- Job: cut through the insulation of one solid wire, grip its copper gas-tight, and lead the signal into a circuit board.
- Datum: the seat on the holder's floor, z up. The wire crosses the blade at 45 degrees and comes to rest on a stop at z = 6.
- Wire: copper of 0.40 to 0.65 mm, 0.9 to 1.6 over the insulation.
- Holder: a pocket 3.3 wide at the seat and 3.5 at the top, 11.8 deep, 0.5 to 0.7 across. Its floor is 1.2 thick, with a hole of 1.7 x 0.5 that must hold the blade until soldering. Round the blade's slot the pocket opens into a square well, 1.5 a side at the seat and 1.7 at the top, set at 45 degrees to the blade: there the tines can twist, while the narrow part holds their outer edges.
- Board directly below the floor: 1.6 thick, plated slot of 1.85 x 0.75.
- Current: 1.5 A in air of 25 °C.
- Dry indoor air, up to 70 °C, for the life of a building's wiring.
- 5.76 million a year.

The 45-degree crossing makes this blade easy to stamp. A square one would need a slot under 0.4, narrower than its own thickness. Here a slot of 0.7 in 0.5 strip leaves a clear way of (0.7 - 0.5) x 0.707 = 0.14, so even 0.40 copper has to force the tines apart.

I use tinned phosphor bronze, flat, from a progressive die. The blade is 3 wide, which gives two tines of 1.15 and leaves room for them to spread in the pocket. The slot runs from 1.2 to 8 above the seat, so the wire at 6 lies well within its straight part. A V, 2 wide at the top, leads it in.

Shoulders rest on the floor and take the push. Below them a barb of 1.8 bites 0.05 a side. The tail is 1.5 wide, 0.75 mm², so 1.5 A is only 2 A/mm². It ends 1.4 below the board and tapers at the tip to find the slot.

CAD program (CadQuery, mm):

```python
"""IDC blade, drawn flat: y here is the brief's z, from the seat up."""

import cadquery as cq

TAIL_L, TIP_L = 3, 0.6  # the solder tail's reach below the board's top, and its tip, which tapers to half the width to find the board's slot
BLOCK_FLOOR = 1.2
BLADE_W, BLADE_H, BLADE_T, BLADE_TAIL, BLADE_BARB = 3, 10, 0.5, 1.5, 1.8  # the tail's 0.75 mm2 carry 1.5 A
BLADE_SLOT, BLADE_ROOT, BLADE_VEE = 0.7, 1.2, 2  # at 45 degrees the slot leaves a way of 0.14, which copper of 0.4 to 0.65 opens by twisting the tines


def blade_outline():
    """Half of a blade, from the tail's tip to the slot's root; its shoulders lie on y = 0."""
    tip, tail, barb = -BLOCK_FLOOR - TAIL_L, BLADE_TAIL / 2, -BLOCK_FLOOR / 3
    return [(tail / 2, tip), (tail, tip + TIP_L), (tail, -BLOCK_FLOOR), (BLADE_BARB / 2, barb), (tail, barb), (tail, 0), (BLADE_W / 2, 0), (BLADE_W / 2, BLADE_H),
            (BLADE_VEE / 2, BLADE_H), (BLADE_SLOT / 2, BLADE_H - BLADE_VEE), (BLADE_SLOT / 2, BLADE_ROOT)]


blade = (
    cq.Workplane("XY")
    .polyline(blade_outline() + [(-x, y) for x, y in reversed(blade_outline())])
    .close()
    .extrude(BLADE_T / 2, both=True)
)

result = blade
```
